While a transformer is being potted, air leaves through a 5.2 mm hole in the top wall of a plastic cover. This piece then shuts the hole for good. The wall is 1.5 mm thick, and the flat around the hole is 13 mm wide. The resin, still liquid when the hole is closed, stands 2.2 mm below the wall's outer surface. Nothing loads the piece in service apart from vibration at twice mains frequency, but the material must not feed a fire. It is pushed in by hand, 20,000 times a year.

The setting resin can do the holding, so the plug needs no snap or thread. Its stem is 5 mm long and dips about 2.8 mm into the liquid, which grips it on curing.

The stem is 5 mm in diameter through the wall, an easy fit in the 5.2 mm hole. Below the wall it tapers by 5° a side, so it finds the hole and leaves the mould easily. A 2.4 mm blind bore keeps the stem's wall at 1.3 mm or less, close to the 1.6 mm head, and avoids a thick lump that would sink.

The domed head is 10.5 mm across. It covers the hole by at least 2.5 mm all round and stays on the flat. Flame-retardant PBT with 30% glass is injection moulded, parted under the head.

CAD program (build123d, mm):

```python
"""Vent plug."""

from build123d import *

COVER_WALL = 1.5
PLUG_D = 10.5
PLUG_H = 1.6
PLUG_RIM = 0.8
STEM_D, STEM_BORE, STEM_L, STEM_TAPER = 5, 2.4, 5, 5


def mushroom(head_d, head_h, rim, shank_d, length):
    """A domed head on z = 0 with its shank below."""
    with BuildPart() as pin:
        with BuildSketch(Plane.XZ):
            with BuildLine():
                Polyline((0, head_h), (0, -length), (shank_d / 2, -length), (shank_d / 2, 0), (head_d / 2, 0), (head_d / 2, rim))
                TangentArc((0, head_h), (head_d / 2, rim), tangent=(1, 0))
            make_face()
        revolve(axis=Axis.Z)
    return pin.part


with BuildPart() as plug:
    add(mushroom(PLUG_D, PLUG_H, PLUG_RIM, STEM_D, COVER_WALL))
    extrude(plug.faces().sort_by(Axis.Z)[0], amount=STEM_L - COVER_WALL, taper=STEM_TAPER)
    with BuildSketch():
        Circle(STEM_BORE / 2)
    extrude(amount=-STEM_L, mode=Mode.SUBTRACT)

result = plug.part
```
